We need 120,000 parts a year that hold a row of battery cells between its two end plates, at 400.5 mm over the plates, without any adjustment on the line. Two of them share each row and its swelling force of up to 5 kN; the plates are 149 mm wide with 3 mm radii on their outer upright corners, and their end faces are free from 23 to 57 mm and from 73 to 110 mm above the cells' lower edge. Only 1 mm is free beside the row, a bracket stands 1.5 mm off the plates at one end, and the whole sits in a closed case in a garage.

A threaded rod does not fit into 1 mm and would have to be set. A closed hoop fits, and its own length sets the row. I bend it from 0.6 x 19 mm stainless band, which needs no coating, and weld its lap on a gauge. The row is pressed a little short and the hoop slipped over.

- Each hoop takes 2.5 kN in two runs: 2500 / (2 x 0.6 x 19) = 110 MPa, about half the yield of 304.
- At that stress it stretches by 110 / 193,000 x 400 = 0.23 mm. I therefore make it 400.3 mm long inside, 0.2 mm under the row's length.
- The bends have a 3 mm inside radius and lie on the plates' corners.
- One end is joggled outward over the other for a 30 mm lap, so the inner band stays flat on the plate. The lap is 1.2 mm thick and would still pass under the bracket.

CAD program (CadQuery, mm):

```python
"""Strap. A hoop, welded shut on a gauge and proof loaded; it is slipped over the over-pressed row, and sets that row's length."""

import math

import cadquery as cq

CELLS = 16
CELL_T = 22
CELL_W = 148
FILM = 0.5
SPACER_FITTED = 1.5
END_T = 1
PITCH = CELL_T + SPACER_FITTED
ROW_L, ROW_W = CELLS * PITCH - SPACER_FITTED + 2 * END_T, CELL_W + 2 * FILM
PLATE_T = 12
PLATE_R = 3
BLOCK_L = ROW_L + 2 * PLATE_T
STRAP_T = 0.6
STRAP_W = 19
STRAP_LAP = 30
STRAP_STRETCH = 0.2
STRAP_X, STRAP_Y, STRAP_R = (BLOCK_L - STRAP_STRETCH + STRAP_T) / 2, (ROW_W + STRAP_T) / 2, PLATE_R + STRAP_T / 2
LAP_X = -STRAP_X - STRAP_T - 0.02
STRAP_PATH = [(-STRAP_X, 0), (-STRAP_X, STRAP_Y), (STRAP_X, STRAP_Y), (STRAP_X, -STRAP_Y), (-STRAP_X, -STRAP_Y),
              (-STRAP_X, -6), (LAP_X, -1), (LAP_X, STRAP_LAP)]

# Each corner is rounded by an arc between its two tangent points
middle = cq.Workplane("XY").moveTo(*STRAP_PATH[0])
for before, corner, after in zip(STRAP_PATH, STRAP_PATH[1:], STRAP_PATH[2:]):
    point = cq.Vector(*corner)
    back = (cq.Vector(*before) - point).normalized()
    ahead = (cq.Vector(*after) - point).normalized()
    setback = STRAP_R * math.tan((math.pi - back.getAngle(ahead)) / 2)
    start, end = point + back * setback, point + ahead * setback
    middle = middle.lineTo(start.x, start.y).tangentArcPoint((end.x, end.y), relative=False)
middle = middle.lineTo(*STRAP_PATH[-1]).wire()

result = (
    cq.Workplane("XZ", origin=(*STRAP_PATH[0], 0))
    .rect(STRAP_T, STRAP_W)
    .sweep(middle, transition="transformed")
)
```
